Two of these carry the bed of the moving table in a benchtop screwdriving machine, so we need 400 a year. One design must serve front and rear.

The datum is midway between the machine's two side plates, on the bed's underside.
- The side plates stand 410 mm apart. Each has a 6.6 mm hole 10 mm below the datum, and 5 mm pins 10 mm in front of and behind it at the same height. The pins stand 6.5 mm inward and are driven in from outside once the bar is in place. The rear one of each pair is a diamond pin, which allows 0.1 mm either way in their spacing.
- The bed has 4.5 mm holes at 53 mm either side. At the rear bar it is located by two 4 mm pins at 45.5 mm either side, which our part must hold.
- An earth terminal for M4 goes on top, 185 mm to the left.

Worst load is 210 N down, shared by the two bed screws. Sag may reach 0.3 mm. The inside of the base is dry.

The bar spans 410 mm and is made of 30 x 20 mm 6061-T6 flat bar, sawn to length, then drilled, reamed and tapped in a jig. No face needs a contour.

The 30 mm width comes from the ends. An M6 thread sits in the middle with a 5.02 mm pin hole 10 mm to each side; in a 20 mm width those holes would break out of the edge.

The 20 mm height sets the sag. Two loads of 105 N, each 152 mm from an end, bend 20,000 mm⁴ by 0.2 mm even if the ends turn freely. The stress at the screw holes stays below 10 MPa.

On top are M4 threads at -185, -53 and 53 mm, and two 3.98 mm holes that grip the bed's pins. At the front bar those two stay empty, which costs less than keeping a second kind of bar.

The model, in build123d:

```python
"""Bed bar. The origin is the bar's centre, 10 mm below the datum on the bed's underside."""

from math import radians, tan
from build123d import *

def grid(xs, ys):
    return [(x, y) for x in xs for y in ys]


PITCH = {3: 0.5, 4: 0.7, 5: 0.8, 6: 1, 8: 1}
DRILL_POINT = 118
LEAD_IN = 0.4
DOWEL_IN, DOWEL_PRESS, DOWEL_PLAY = 7, 0.02, 0.02  # depth of every pin hole, interference where it grips its pin, play where it doesn't
BASE_W = 430
SIDE_T = 10
BAR, BED_BAR_W, BED_BAR_DOWELS = 20, 30, grid((-10, 10), [0])
BAR_HOLE_XS, BED_HOLE_XS, BED_DOWEL_XS = (-185, -70, 70, 185), (-53, 53), (-45.5, 45.5)
CUT = Mode.SUBTRACT


def on(face, level, points):
    """Seats on the face that looks along "+x", "-y" ... at that level; the points give the two other coordinates."""
    k = "xyz".index(face[1])
    normal = [int(face[0] + "1") * (i == k) for i in range(3)]
    return [Plane((*p[:k], level, *p[k:]), z_dir=normal).location for p in points]


def turned(profile, seats=(Location(),), mode=Mode.ADD):
    """Revolves a profile of (radius, z), closed along the axis, at each seat."""
    points = dict.fromkeys([(0, profile[0][1]), *profile, (0, profile[-1][1])])
    with Locations(*seats):
        add(Solid.revolve(Face(Wire.make_polygon([(r, 0, z) for r, z in points])), 360, Axis.Z), mode=mode)


def drill_end(d, depth, blind):
    return [(d / 2, -depth), (0, -depth - blind * d / 2 / tan(radians(DRILL_POINT / 2)))]


def reamed(seats, d, depth, blind=False):
    """A fitted hole with a lead-in; a blind one is drilled on past the reamer."""
    pilot = round(d - 0.2, 1)
    end = [(pilot / 2, -depth), *drill_end(pilot, depth + 1, True)] if blind else []
    turned([(d / 2 + LEAD_IN, 0), (d / 2, -LEAD_IN), (d / 2, -depth), *end], seats, CUT)


def tapped(seats, m, depth, blind=False):
    """A thread; a blind one is drilled three pitches deeper."""
    core = m - PITCH[m]
    end = [(core / 2, -depth), *drill_end(core, depth + 3 * PITCH[m], True)] if blind else []
    turned([(m / 2, 0), (m / 2, -depth), *end], seats, CUT)


half = BASE_W / 2 - SIDE_T
with BuildPart() as bar:
    Box(2 * half, BED_BAR_W, BAR)
    tapped(on("+x", half, [(0, 0)]) + on("-x", -half, [(0, 0)]), 6, 12, blind=True)
    reamed(on("+x", half, BED_BAR_DOWELS) + on("-x", -half, BED_BAR_DOWELS), 5 + DOWEL_PLAY, DOWEL_IN, blind=True)
    tapped(on("+z", BAR / 2, grid((BAR_HOLE_XS[0], *BED_HOLE_XS), [0])), 4, 10, blind=True)
    reamed(on("+z", BAR / 2, grid(BED_DOWEL_XS, [0])), 4 - DOWEL_PRESS, DOWEL_IN, blind=True)

result = bar.part
```
